- Job: a robot's base stands on a raised deck above its carriage plate. Two long upright walls carry the deck, but some of the base's bolts lie outside them. Four pieces prop the deck there.
- Datum: the centre of the base's bolt circle (x along the track, y to the side) and the plate's top (z = 0).
- The wall's outer face is at y 290. Inside it, a cross wall 20 mm thick stands at x 280.
- The plate's edge is at y 410.
- The deck's underside is at z 230 and its edge at y 360. The piece stands under it at x 280.
- The nearest base bolt is at x 243.5, y 317. There the deck presses down with up to 18 kN.
- All of it is steel, joined as one frame, in a dusty hall.
- 160 a year.

The load comes down 27 mm outside the wall, so the deck needs a support that reaches past it. My rib is 60 mm wide at the top, from the wall to y 350. That is 33 mm beyond the bolt and 10 mm short of the deck's edge. It widens to 100 mm at the plate, which spreads its foot and still leaves 20 mm of plate outside for the weld.

It is 20 mm thick, to continue the line of the cross wall behind it. At the top 18,000 N / (60 × 20 mm) gives 15 MPa, so stiffness and weld access matter more than strength.

The rib is a plain four-sided plate, 230 mm high, with no holes. Laser-cut S235 welds well to the rest of the frame. Tumbling takes off the sharp edges before welding, and it is painted with the weldment.

CAD program (CadQuery, mm):

```python
"""Riser rib, drawn lying flat: x here is the brief's y, y is the height above the floor (the plate's top is at 370), and z runs along the track from the middle of the rib's thickness."""

import cadquery as cq

DECK_Z = 630  # floor to the underside of the base
CARRIAGE_HALF = 410
CARRIAGE_Z = (338, 370)
DECK_HALF = 360
DECK_T = 30
WEB_Y = 280
WEB_T = 20

RISER_Z = (CARRIAGE_Z[1], DECK_Z - DECK_T)

y = WEB_Y + WEB_T / 2
result = (
    cq.Workplane("XY")
    .polyline([(y, RISER_Z[0]), (CARRIAGE_HALF - 20, RISER_Z[0]), (DECK_HALF - 10, RISER_Z[1]), (y, RISER_Z[1])])
    .close()
    .extrude(WEB_T / 2, both=True)
)
```
